- Holds down the right pivot of a toy's hood, and closes the notch above that pivot in the body wall.
- Datum: pivot axis at the toy's mid-width; x ahead, z up, y negative to the right.
- Pivot: a hollow acetal journal, 8 across, y -33 to -44, turning 111°. A slit for wires, up to 1.6 wide, runs along its whole length and faces up when the toy stands. The belly supports its lower half, up to z = 0.
- Two belly bosses, 4.2 across, end at z = 0 at x ±7.8, y -37.
- The notch is 8.3 wide at z = 0 and slightly wider above. The wall's outside lies at about y -42.7 at z = 0 and y -43.8 at z = 8. The dome's edge closes it from above, at about z 8 at x = -4 and z 10.5 at x = 4.
- Worst load: a child pulls the hood up with 67 N on this side; it reaches the pivot at y -48.
- Greased, indoors. It goes in from above; the journal is pushed in later, from the right.
- 200,000 a year.

Two jobs fit in one piece: an upper bearing half and a plug for the notch.

The bearing is an arch with a bore of 8.3, which gives the journal 0.3 play, and a wall of about 1.65. It is 6 mm wide, so 67 N, evenly spread beside the journal's slit, presses with 67 / ((8 - 1.6) × 6) = 1.7 MPa. Two flat feet, 1.6 thick, rest on the bosses. Each takes a 2 mm tapping screw from above and at least 34 N of the pull. The pull acts 11 mm outside the screws and also tips the cap, so this needs a test.

From the arch a tongue reaches out into the notch. It is 8 wide, 1.6 thick, and its top slopes from z 7.6 to 9.6 to follow the dome's edge without touching it. A short block ties the tongue to the arch.

Everything lies above z = 0, so the piece drops straight onto its bosses, and the journal slides in afterwards. I mould it in ABS like the wall that it completes; acetal on greased ABS is a good pair for such slow turning.

CAD program (CadQuery, mm):

```python
"""Side piece. The cap over the pivot's journal, which guides the wires; its tongue closes the notch in the belly's wall."""

import cadquery as cq

WALL = 1.6
CLEAR = 2.4
BODY_HALF = 44
GUIDE_D = 8
SIDE_SCREWS = [(side * 7.8, -37, 0) for side in (-1, 1)]


def side_plane(y):
    """A workplane whose axes are x and z; its normal points to the right."""
    return cq.Workplane("XZ", origin=(0, y, 0))


y = SIDE_SCREWS[0][1]

# The arch over the journal, with its two screw ears
cap = side_plane(y + 3).circle(GUIDE_D / 2 + 1.8).extrude(6)
ears = side_plane(y + 3).rect(2 * SIDE_SCREWS[1][0] + 5.2, 2 * WALL).extrude(6)

# The tongue, and the neck that joins it to the arch
tongue = (
    side_plane(-BODY_HALF + 2.5)
    .polyline([(-4, 0), (-4, 7.6), (4, 9.6), (4, 0)])
    .close()
    .extrude(1.6)
)
neck = (
    side_plane(y)
    .circle(GUIDE_D / 2 + 1.8)
    .extrude(5)
    .intersect(cq.Workplane("XY").box(8, 50, 9, centered=(True, False, False)).translate((0, -50, 0)))
)
cap = cap.union(ears).union(neck).union(tongue)

# Flat underside and the journal's bore
below = cq.Workplane("XY", origin=(0, -25, -10)).rect(40, 50).extrude(10)
bore = side_plane(-30).circle((GUIDE_D + 0.3) / 2).extrude(16)
cap = cap.cut(below).cut(bore)

# Relief at the tongue's feet
feet = (
    cq.Workplane("XY", origin=(0, y - 8, -1))
    .pushPoints([(side * 4.225, 0) for side in (-1, 1)])
    .rect(0.55, 10)
    .extrude(2.4)
)
cap = cap.cut(feet)

# Screw holes
screws = cq.Workplane("XY", origin=(0, 0, -1)).pushPoints(SIDE_SCREWS).circle(CLEAR / 2).extrude(4)
result = cap.cut(screws)
```
